On a 20 mm shaft in a robot's wrist, two 6904 ball bearings stand with 22 mm between their inner rings, which are 25.5 mm across at the faces. A screw in the shaft's end clamps everything on it with about 7 kN, and this part must pass that force from one inner ring to the other, so that the balls do not carry it. It turns with the shaft, in grease, inside a fixed bore of 32 mm. That bore is a land 21.9 mm long, which stands between the bearings' outer rings; these slide in their seats. The yearly need is 500.

The force runs straight along the shaft, so a plain ring does the job. Its length of 22 mm is the one size that matters, because it sets the distance between the inner rings; both faces are turned square. It is 0.1 mm more than the land between the outer rings. Were the ring shorter than the land, the screw would draw both outer rings against it and load the balls, so the length is held to ±0.05 mm.

The bore is 20.2 mm, loose enough to slide over the shaft without fighting the bearings for its centre. The outside is 24 mm. That keeps it on the inner rings' faces, clear of cage and balls, and 4 mm away from the fixed bore.

The end faces are the narrowest place: chamfers of 0.5 mm leave π/4 × (23² − 21.2²) = 62 mm², so 7 kN presses them with 112 MPa. Mild steel S235 bears twice that and needs no heat treatment. The piece is turned from tube, which leaves little to bore out.

The part in OpenSCAD (millimetres):

```openscad
// Cross spacer. z runs along the shaft from the wrist's centre, so the ring lies from 55 to 77.

$fn = 96;

LEAD_IN = 0.5;  // at 45 degrees, on turned edges

// carries the end screw's pull from one inner ring to the other
outside = 24;
inside = 20.2;
z0 = 55;
z1 = 77;

// (r, z) corners of a turned ring, with a lead-in on every edge
module section(outside, inside, z0, z1) {
    r0 = inside / 2;
    r1 = outside / 2;
    polygon([
        [r0 + LEAD_IN, z0], [r1 - LEAD_IN, z0],
        [r1, z0 + LEAD_IN], [r1, z1 - LEAD_IN],
        [r1 - LEAD_IN, z1], [r0 + LEAD_IN, z1],
        [r0, z1 - LEAD_IN], [r0, z0 + LEAD_IN]
    ]);
}

rotate_extrude()
    section(outside, inside, z0, z1);
```
